It closes the motor side of a planetary gearbox and carries the input hub's bearing and seal. Distances are in mm from the gearbox joint, toward the motor.

- From the gearbox: a ring gear 64.00 across stands out 4.5 and gives the centre; a carrier 55 across stands out 6.
- Joint: 85 across, four M5 threads 10 deep on a 75 circle from 0°, a 3 mm dowel at 45° standing out 3.5. An O-ring, 65 × 1.5, lies in a groove in the gearbox's face, up to 68.2 across, and seals against this part.
- Bearing: 35 across, from 11 to 21, free to move 0.2 each way. It comes on the hub from the gearbox side; the hub's collar behind it is 21 across and reaches to 22.6.
- Shaft seal: 28 across, from 23 to 30, fitted last from the motor side.
- Next piece: a tube 64 outside and 42 inside, seated at 24, with four M4 screws at radius 25 from 55° that reach 6.5 in, and a 3 mm dowel at radius 26.5 and 100°.
- Up to 100 °C. 2,000 a year.

Apart from its screw and dowel holes, the part is round about one axis, so it is turned from 6061 bar, then drilled and tapped. Aluminium is enough: the bearing floats in its seat, and no press fit carries torque.

A 64.02 mm bore slips over the ring gear and centres the housing; the dowel, in a 3.2 mm hole, only sets the angle. The inside keeps 1 mm from the carrier. The bearing lies between a shoulder at 21.2 and a circlip whose groove ends at 10.8, which gives the 0.2 mm each way. A 1 mm rib stops the seal.

The flange is 8 mm thick, so M5 × 16 screws reach 8 mm into their threads. Behind it the outside drops to 64 mm and leaves room for the heads. A 41.96 mm spigot, 6 mm long, centres the next tube. M4 threads are 8.5 mm deep. The outside is painted, but the spigot and the joint faces stay bare: the spigot's 0.04 mm of play leaves no room for paint.

The model, in build123d:

```python
"""Input housing."""

import math
from build123d import *

slip = 0.02  # play of a ground, reamed or slit fit
play = 0.04  # play of a turned spigot
snug = 0.02  # interference round a dowel
light = 0.01  # play of the ball bearing's outer ring, which must slide in its seat
body_d = 85
gear_len = 46
input_len = 24
input_x = gear_len  # stations count from the gearbox's mounting face
clearance = {3: 3.4, 4: 4.5, 5: 5.5, 6: 6.6}
tap_drill = {3: 2.5, 4: 3.3, 5: 4.2}
dowel_d = 3
dowel_depth = 4.5
dowel_free = 3.2


def polar(r, angle):
    return (r * math.cos(math.radians(angle)), r * math.sin(math.radians(angle)))


def circle_of(count, r, start=0):
    return [polar(r, start + 360 * k / count) for k in range(count)]


carrier_end = 52
ring_d = 64
spigot_len = 4.5
carrier_room_d = 57
input_pcd = 75
input_dowel = polar(input_pcd / 2, 45)
seal_w = 7
neck_d, neck_bore, neck_clock = 64, 42, 10
input_flange_t = 8
input_bearing, input_seal = (17, 35, 10), (17, 28)  # 6003 C3
input_bearing_z, input_float = 11, 0.2  # its outer ring slides this far each way, so that only the motor's bearing locates the shaft
input_end, input_recess, input_room = input_len + 6, spigot_len + 0.5, carrier_end + 1 - input_x
input_shoulder, input_seal_z, input_rib_d = input_bearing_z + input_bearing[2] + input_float, input_end - seal_w, 24
input_outside = [(body_d, 0, 0.3), (body_d, input_flange_t, 0.8), (neck_d, input_flange_t), (neck_d, input_len, 0.3), (neck_bore - play, input_len), (neck_bore - play, input_end, 0.5)]
input_inside = [(ring_d + slip, 0, 0.3), (ring_d + slip, input_recess), (carrier_room_d, input_recess), (carrier_room_d, input_room), (input_bearing[1] + light, input_room, 0.4),
                (input_bearing[1] + light, input_shoulder), (30.5, input_shoulder), (30.5, input_seal_z - 1), (input_rib_d, input_seal_z - 1), (input_rib_d, input_seal_z),
                (input_seal[1], input_seal_z), (input_seal[1], input_end, 0.5)]
input_clip = (37, input_bearing_z - input_float - 1.6, input_bearing_z - input_float)  # DIN 472 35
neck_screw_r, neck_dowel_r, neck_thread = 25, 26.5, 8.5
neck_screws, neck_dowel = circle_of(4, neck_screw_r, 45 + neck_clock), polar(neck_dowel_r, 90 + neck_clock)


def outlines(outside, inside=None):
    """The outer and the inner line of a turned piece as (diameter, z), with their chamfers cut."""
    inside = inside or [(0, outside[0][1]), (0, outside[-1][1])]
    ring = [*outside, *inside[::-1]]
    cut = []
    for k, (d, z, *size) in enumerate(ring):
        ends = [(d, z)]
        if size:
            ways = [Vector((other[0] - d) / 2, other[1] - z).normalized() * size[0] for other in (ring[k - 1], ring[(k + 1) % len(ring)])]
            ends = [(d + 2 * way.X, z + way.Y) for way in ways]
        cut.append(ends)
    return [p for ends in cut[:len(outside)] for p in ends], [p for ends in cut[len(outside):] for p in ends][::-1]


def half_section(outside, inside=None):
    outer, inner = outlines(outside, inside)
    with BuildSketch(Plane.XZ) as half:
        Polygon(*[(d / 2, z) for d, z in [*outer, *inner[::-1]]], align=None)
    return half.sketch


def band(d, other_d, z0, z1):
    """The half section of a plain ring."""
    return half_section([(max(d, other_d), z0), (max(d, other_d), z1)], [(min(d, other_d), z0), (min(d, other_d), z1)])


def groove(seat, from_d):
    return band(seat[0], from_d, *seat[1:])


def drilled(d, full, top, way, thread=0, thread_depth=0):
    """The half section of a blind hole from z = top that runs along way (1 or -1), with its drill point and thread."""
    line = [(thread, 0), (thread, thread_depth), (d, thread_depth)] if thread else [(d, 0)]
    line += [(d, full), (0, full + d / 2 * math.tan(math.radians(20))), (0, 0)]
    with BuildSketch(Plane.XZ) as half:
        Polygon(*[(a / 2, top + way * b) for a, b in line], align=None)
    return half.sketch


def tapped_hole(size, depth, top, way, full=0):
    with BuildPart() as hole:
        revolve(drilled(tap_drill[size], full or depth + size / 2, top, way, size, depth), Axis.Z)
    return hole.part


def dowel_hole(top, way, d=dowel_d - snug):
    with BuildPart() as hole:
        revolve(drilled(d, dowel_depth + 0.6, top, way), Axis.Z)
    return hole.part


with BuildPart() as housing:
    revolve(half_section(input_outside, input_inside), Axis.Z)
    revolve(groove(input_clip, input_bearing[1] - 1), Axis.Z, mode=Mode.SUBTRACT)
    with BuildSketch():
        with PolarLocations(input_pcd / 2, 4):
            Circle(clearance[5] / 2)
    extrude(amount=input_flange_t, mode=Mode.SUBTRACT)
    with Locations(*neck_screws):
        add(tapped_hole(4, neck_thread, input_len, -1), mode=Mode.SUBTRACT)
    with Locations(input_dowel):
        add(dowel_hole(0, 1, dowel_free), mode=Mode.SUBTRACT)
    with Locations(neck_dowel):
        add(dowel_hole(input_len, -1), mode=Mode.SUBTRACT)

result = housing.part
```
